A monitor lamp rests on the underside of a cast plate, which is open there with four pockets. This part closes them and gives a rubber pad a flat face to stick to.

- Plate: 50 mm wide. Measured from the face of its front lip, the hinge knuckles begin at 42.8 mm.
- Pockets: each 10.1 mm wide and 40.9 mm long at the mouth, starting at the lip, with ribs between them.
- Two M2.5 tapped holes on the centreline, 10.3 and 32.3 mm from the lip, for 90° countersunk screws 6 mm long.
- Pad: 46 × 40 mm, stuck on below. Nothing may stand up under it.
- At most 3 mm thick.
- Load: the lamp's weight, 6.5 N.
- Dry indoor use, 50,000 a year.

The load is small, so this is a plain plate moulded in ABS. At 49 × 42 mm it stays 0.5 mm inside the casting's sides, about 0.3 mm off the lip and 0.5 mm off the knuckles. It covers all four pockets, but for that slit at the lip, and leaves a margin around the 46 × 40 mm pad.

It is 2 mm thick. The pockets are only 10.1 mm wide, so the ribs support it at short spans. The thickness also sinks the screws: a 5.6 mm countersink over a 2.9 mm hole is 1.35 mm deep and leaves 0.65 mm under the head. The heads then lie flush and the pad stays flat. A 6 mm screw still reaches 4 mm into the casting.

The edges have 0.6° of draft, so the plate leaves a simple two-part mould.

The part in OpenSCAD (millimetres):

```openscad
// Sole. Closes the top plate's pockets, and gives the top pad a flat face.
//
// Drawn upside down: z = 0 lies against the casting, and the pad sticks to the face at z = 2.
// The origin is at the sole's middle, 21.3 mm from the casting's lip.

$fn = 96;

DRAFT = 0.6;
SOLE = [49, 42];
SOLE_T = 2;
SOLE_SCREW_PITCH = 22;
SOLE_SCREW_HEAD = 5.6;
SMALL_HOLE = 2.9;
SIDES = [1, -1];
EPS = 0.01;

// A rounded block that starts at z = 0 and narrows by its taper.
module drafted(length, width, radius, height, taper) {
    hull()
        for (x = SIDES, y = SIDES)
            translate([x * (length / 2 - radius), y * (width / 2 - radius), 0])
                cylinder(h = height, r1 = radius, r2 = radius - height * tan(taper));
}

// A through hole with a 90 degree countersink in the face at z = thickness.
module csk_hole(diameter, head, thickness) {
    translate([0, 0, -EPS])
        cylinder(h = thickness + 2 * EPS, d = diameter);
    translate([0, 0, thickness - head / 2])
        cylinder(h = head / 2 + EPS, r1 = 0, r2 = head / 2 + EPS);
}

module sole() {
    difference() {
        drafted(SOLE[0], SOLE[1], 1, SOLE_T, DRAFT);
        for (s = SIDES)
            translate([0, s * SOLE_SCREW_PITCH / 2, 0])
                csk_hole(SMALL_HOLE, SOLE_SCREW_HEAD, SOLE_T);
    }
}

sole();
```
